- Holds an electrical plug in the end of a drone's detachable boom. A drone has four booms that look alike inside, and a boom in the wrong place must stop before any contact meets.
- Boom end: square carbon tube, 27.9 mm outside, 26 inside. It slides into a sleeve with a 28 mm bore and meets a flat face there, on which the boom stops.
- Plug: body 17 × 12 mm, 16 long, flush with the mating face. Its own flange stops 10 mm behind that face. It is bonded in the carrier, as joining the boom pushes that flange off its stop.
- Socket: its nose stands 8.5 mm out of the flat face.
- Each place has a 3 mm steel pin that stands 13 mm out of the face, 9.3 mm from both axes, in a different corner for each boom.
- The plug is always the same way up.
- One part number is wanted for all booms: 240 a year.

One part number for four codes means that the carrier must turn while the plug stays upright. The opening is a cross, two slots of 17.3 × 12.3 mm at right angles, so the plug fits in any quarter turn. A single 4 mm hole sits in one corner. The turn in which the carrier is bonded decides which pin it accepts.

In a wrong place the pin meets solid nylon and holds the boom 13 mm off. The socket's nose is 8.5 mm long, so the contacts stay apart.

A flange 2 mm thick stops on the tube's end, and a spigot 8 mm long is bonded inside it. Together they make the 10 mm that the plug's flange needs. The flange is 27.4 mm square, 0.3 mm clear of the sleeve on each side. The spigot is 25.7 mm.

PA12 insulates, and printing makes the cross and the hole with no tool. The coding hole and the outer ends have lead-ins.

CAD program (build123d, mm):

```python
"""Plug carrier. About the end of the boom's tube, on which its flange stops; X runs into the boom, and the mating face lies at x = -2. It takes the plug in any of four turns, which set its coding hole."""

from build123d import *

PLAY = 0.3  # of the plug in the cross and the spigot in the tube; of the flange in the sleeve, on each side
CHAMFER = 0.5  # lead-in of the coding hole and of both ends
BOOM_Z = 179
SLEEVE_BORE = 28
ARM_BORE = 26
TUBE_FLAT = 24
BOOM_PLUG = (17, 12, 16)
CARRIER_FLANGE = 2
CARRIER_SPIGOT = 8
CODE_CORNER = 9.3
CODE_HOLE = 4


def square_bar(size, x0, x1, y=0, z=BOOM_Z):
    """A square bar with rounded corners, as the boom's tube has: here the flange and the spigot."""
    with BuildPart() as bar:
        with BuildSketch(Plane.YZ.offset(x0)):
            with Locations((y, z)):
                RectangleRounded(size, size, (size - TUBE_FLAT) / 2)
        extrude(amount=x1 - x0)
    return bar.part


wide, high, _ = BOOM_PLUG
with BuildPart() as carrier:
    add([square_bar(SLEEVE_BORE - 2 * PLAY, -CARRIER_FLANGE, 0, z=0), square_bar(ARM_BORE - PLAY, 0, CARRIER_SPIGOT, z=0)])
    chamfer([*carrier.edges().group_by(Axis.X)[0], *carrier.edges().group_by(Axis.X)[-1]], CHAMFER)
    with BuildSketch(Plane.YZ):
        with PolarLocations(0, 2, angular_range=180):
            Rectangle(wide + PLAY, high + PLAY)
        with Locations((CODE_CORNER, CODE_CORNER)):
            Circle(CODE_HOLE / 2)
    extrude(amount=CARRIER_SPIGOT, both=True, mode=Mode.SUBTRACT)
    add(Pos(-CARRIER_FLANGE, CODE_CORNER, CODE_CORNER) * Rot(0, 90, 0) * Solid.make_cone(CODE_HOLE / 2 + PLAY, CODE_HOLE / 2, CHAMFER), mode=Mode.SUBTRACT)

result = carrier.part
```
